The cleaning roller of a robot vacuum needs a body that carries rubber flaps and bristle tufts and turns at 1,100 rpm. Measure from the roller's axis and the middle of its length.

The roller is 142 mm long between its two bearing ends. Each end is a plug with a hexagon 10 mm long, pressed in; it is 14.06 mm across flats at its root and narrows by 0.5° a side toward its tip. The drive comes through one of them, up to 0.25 N m.

The floor is 20 mm below the axis, and the tunnel round the roller has a radius of 22.5 mm. Tufts are bundles of 2 mm, stapled 2.5 mm deep. The flaps reach 21 mm from the axis. They are of a thermoplastic elastomer (TPE) and will be moulded directly onto your part as a single piece, so give them a seat that they cannot peel from. Two guard wires cross under the roller at 25 mm to each side of the middle; keep bristles away from them.

Steady contact with the floor decides the layout. Four rows stand 90° apart, and each twists by 78° along its 138 mm. A flap touches the floor from 18° before its lowest point to 18° after it, so the next row arrives about 23° before one leaves, and the floor is never without a flap. The load on the motor still ripples, because the rows twist by less than the 90° between them: the length of flap on the floor falls from about 63 mm to 41 mm at each change of rows.

The body is moulded ABS, 11 mm in radius. Each row has low ridges up to 12.2 mm, with a channel between them for the flap's foot and a broad ridge for its tufts. At each end, 2 mm of the core narrows to 10.4 mm, so that the rubber can close into a band and tie the flaps together. With a channel that widens outward, only the bond would keep a flap from peeling along the 138 mm between the bands. The channel is therefore a dovetail, 4.9 mm wide at its floor and 3.4 mm at its mouth, and holds the foot down by 0.8 mm on each side. No slide of a mould could draw that along a twisted row, so the core is moulded without channels. A 60° dovetail cutter mills them while the core turns with the twist, and runs in and out over the narrowed ends. Between channel and tuft holes 1.7 mm of ABS remains. The foot is soft, and a hard pull could draw it thin, so a TPE grade made to bond to ABS is asked of the flaps' designer as well.

The hexagons run on from both ends to a 2 mm web in the middle. This saves mass, and about 1.5 mm still remains under the tuft holes. The walls do not cool evenly, though: they run from 2.3 mm at the ends to 5.7 mm under the ridges, and ABS is seldom moulded thicker than 3.5 mm. The mould must hold its pressure and cool for longer, or sinks and voids form where the staples have to grip.

The 96 holes point in all directions, so they are drilled after moulding. They stand 5.2 to 5.6 mm apart, with a wider gap at each wire. The broad ridge is flat under the tufts and lies only 12.0 mm from the axis there, so holes measured from its 12.2 mm edges would be 2.3 mm deep, 0.2 mm short. They are measured from the flat instead, and go down to 9.5 mm from the axis.

CAD program (FreeCAD, mm):

```python
"""Roller core."""

import math
import FreeCAD as App
import Part
from FreeCAD import Vector

SIDES = (1, -1)  # toward the roller's two ends, along z
ROLLER_HALF = 71
CORE_R = 11
CORE_HEX = 14
ROWS = 4
TWIST = 80
RIDGE, TUFT_LAG, ROW_TUFT_D, ROW_TUFT_DEPTH = 1.2, 27, 2, 2.5
ROW_TUFTS = [s * x for x in (*(2.8 + 5.6 * k for k in range(4)), *(30.5 + 5.2 * k for k in range(8))) for s in SIDES]
TUFT_FLAT = 10  # half angle of the ridge's flat under the tufts
CHANNEL = (13, 8)  # half angles of the flap's channel at its floor and at its mouth: a dovetail, milled after moulding
BAND_R, BAND_L = (10.4, 13), 2  # the rubber bands that join the flaps round both ends of the core

Z_AXIS = Vector(0, 0, 1)


def polar(r, angle, z=0):
    return Vector(r * math.cos(math.radians(angle)), r * math.sin(math.radians(angle)), z)


def outline(points):
    """A closed polygon."""
    return Part.makePolygon(points + points[:1])


def twisted(wire, z0, z1):
    """A section drawn along the roller with its twist; the section is given as it lies in the middle."""
    rate = -TWIST / (2 * ROLLER_HALF)
    profile = wire.rotated(Vector(), Z_AXIS, rate * z0)
    profile.translate(Vector(0, 0, z0))
    spine = Part.makePolygon([Vector(0, 0, z0), Vector(0, 0, z1)])
    helix = Part.makeHelix(360 / abs(rate), z1 - z0, 1, 0, rate < 0)
    helix.translate(Vector(0, 0, z0))
    sweep = Part.BRepOffsetAPI.MakePipeShell(spine)
    sweep.setAuxiliarySpine(helix, True, 0)
    sweep.add(profile, False, False)
    sweep.build()
    sweep.makeSolid()
    return sweep.shape()


def row_tuft(row, z):
    x = (CORE_R + RIDGE) * math.cos(math.radians(TUFT_FLAT))
    hole = Part.makeCylinder(ROW_TUFT_D / 2, ROW_TUFT_DEPTH + 1, Vector(x - ROW_TUFT_DEPTH, 0, z), Vector(1, 0, 0))
    return hole.rotated(Vector(), Z_AXIS, 360 * row / ROWS + TUFT_LAG - TWIST * z / (2 * ROLLER_HALF))


def hexagon(across, z):
    return outline([polar(across / math.sqrt(3), 60 * k, z) for k in range(6)])


def hex_socket(across, z0, z1, draft):
    """A hexagonal prism from z0 to z1, narrowing by the draft."""
    end = across - 2 * abs(z1 - z0) * math.tan(math.radians(draft))
    return Part.makeLoft([hexagon(across, z0), hexagon(end, z1)], True, True)


BLADE_HALF = ROLLER_HALF - BAND_L


def core_row(a):
    """A quarter of the core's section: the flap's channel between a low ridge and the ridge that carries the tufts."""
    floor, mouth = CHANNEL
    steps = [
        (CORE_R, -29),
        (CORE_R + RIDGE, -20),
        (CORE_R + RIDGE, -mouth),
        (CORE_R, -floor),
        (CORE_R, floor),
        (CORE_R + RIDGE, mouth),
        (CORE_R + RIDGE, TUFT_LAG - TUFT_FLAT),
        (CORE_R + RIDGE, TUFT_LAG + TUFT_FLAT),
        (CORE_R, 46),
    ]
    return [polar(r, a + b) for r, b in steps]


def make_roller_core():
    """Along z."""
    section = [p for row in range(ROWS) for p in core_row(360 * row / ROWS)]
    core = twisted(outline(section), -BLADE_HALF, BLADE_HALF)
    core = core.fuse(Part.makeCylinder(BAND_R[0], 2 * ROLLER_HALF, Vector(0, 0, -ROLLER_HALF))).removeSplitter()
    core = core.cut([hex_socket(CORE_HEX, s * (ROLLER_HALF + 0.01), s, 0.5) for s in SIDES])
    return core.cut([row_tuft(row, z) for row in range(ROWS) for z in ROW_TUFTS])


result = make_roller_core()
Part.show(result)
```
